Loose rollers need a holder that keeps them apart and lets each one turn, so that cans roll easily along a refrigerator lane. One holder serves one row of rollers, and 500,000 are needed a year.

**Rollers:** acetal, barrel 5.4 mm across and 14 mm long, with a pin 1.6 mm across and 1.3 mm long at each end. Their axis must lie 9.8 mm above the shelf. Barrels must never touch each other.

**Channel:** 17.6 mm wide, floor 1.2 mm above the shelf, open at the top between two lips whose underside is at 10.8 mm. Plugs close it 314 mm apart. The holder slides in from the end, already full of rollers dropped in from above.

**Load:** half of a 19 N row of cans, standing on thin base rings 50 mm across, so the rollers should follow closely over the whole length. It is cold and sometimes wet.

The rollers drop in from above, so the cage is an open trough with pockets in the rims of its walls. It is moulded in ABS, a different plastic from the acetal pins that turn in it.

The pitch is 5.8 mm. Barrels then stand 0.4 mm apart, and still 0.2 mm when two pins lean toward each other in their 1.8 mm pockets. Fifty-four pockets fill the 313 mm length, which leaves 1 mm between the plugs.

Pocket bottoms lie 9 mm above the shelf, which puts the pin axis at 9.8 mm. The rim, at 10.2 mm, stands 0.4 mm above that axis.

The trough is 17.2 mm wide outside and 14.5 mm inside, so its 1.35 mm walls carry the pins straight down to the channel's floor. It parts at the rim and narrows downward by 0.6° a side. The gate overlaps the rim, where 0.6 mm below the lips leaves room for its vestige.

CAD program (CadQuery, mm):

```python
"""Roller cage. A trough along y whose notched walls keep the rollers of one row apart."""

import cadquery as cq

DRAFT = 0.6  # degrees, on moulded walls
PLAY = 0.25  # a side, between the barrels' ends and the trough's walls
GATE_ROOM = 0.6  # over the cage's rim, for the vestige of its gate
TRACK_H = 12
WALL = 1.2
ROW_W = 20
ROOM_W, ROOM_TOP = ROW_W - 2 * WALL, TRACK_H - WALL  # inside a roller channel
ROLLER_D, ROLLER_L, ROLLER_Z = 5.4, 14, 9.8
ROLLERS, ROLLER_PITCH = 54, 5.8
PIN_D = 1.6
POCKET_W = 1.8
CAGE_L, CAGE_PLAY = 313, 0.2
CAGE_W, CAGE_TOP = ROOM_W - 2 * CAGE_PLAY, ROOM_TOP - GATE_ROOM


def drafted(width, y0, y1, z0, z1):
    """A block that is full size at z0 and narrows by the draft toward z1."""
    plane = cq.Plane(origin=(0, (y0 + y1) / 2, z0), xDir=(1, 0, 0), normal=(0, 0, z1 - z0))
    return cq.Workplane(plane).rect(width, y1 - y0).extrude(abs(z1 - z0), taper=DRAFT)


def cage_block():
    return drafted(CAGE_W, -CAGE_L / 2, CAGE_L / 2, CAGE_TOP, WALL)


pockets = (
    cq.Workplane("YZ", origin=(0, 0, ROLLER_Z - PIN_D / 2 + ROLLER_D / 2))
    .rarray(ROLLER_PITCH, 1, ROLLERS, 1)
    .slot2D(ROLLER_D, POCKET_W, 90)
    .extrude(CAGE_W, both=True)
)

cage = (
    cage_block()
    .cut(drafted(ROLLER_L + 2 * PLAY, -CAGE_L, CAGE_L, CAGE_TOP, 2 * WALL))
    .cut(pockets)
)

result = cage
```
